Low on a washing robot's body, the end cover's bottom lip folds back beneath a sloping skirt. Wheel spray hits this joint from below.

What the seal has to do:
- Lie on the lip's inner face. The lip is 494 wide and reaches 18 back from the cover's outer corner; the first 1.3 mm of that is bend.
- Fill the gap to the skirt, whose edge lies 7 back from the corner. The gap is 3.7 mm there; at the lip's end it is 3.5 on the front cover and 3.1 on the rear one.
- Also meet the lower edges of the two side panels, which are 2.5 thick with outer faces 500 apart.
- Come away with the cover and seal again afterwards.
- Live with grit and standing water. Yearly need: 80.

The gap isn't parallel, and three pieces of sheet meet along it, so the seal must be thick enough to hide their scatter. I take closed-cell EPDM sponge 5 mm thick. The skirt squeezes it by 27% at the skirt's edge and by 30 to 38% at the lip's end.

The strip starts 1.5 mm from the corner, just past the bend, so it can be glued to a flat face, and runs to the lip's end at 18: 16.5 wide. It is 500 long, which carries it 3 mm past the lip on each side to touch the panels' edges. Those short ends have no metal behind them and press only by their own stiffness, so they are the weakest places in the seal. A straight cut from sheet is all it needs.

The part in CadQuery (millimetres):

```python
"""Chin gasket. Closed-cell sponge on an end cover's bottom lip, its chin. The skirt squeezes it by 27 to 38%; its ends only touch the side panels' edges.
y runs back along the lip from the cover's outer corner, and z toward the skirt; the lip's inner face is at z = 2."""

import cadquery as cq

HALF_WIDTH = 250
COVER_T = 2
CHIN = 18
CHIN_FOAM = 5

result = (
    cq.Workplane("XY", origin=(-HALF_WIDTH, 1.5, COVER_T))
    .box(2 * HALF_WIDTH, CHIN - 1.5, CHIN_FOAM, centered=False)
)
```
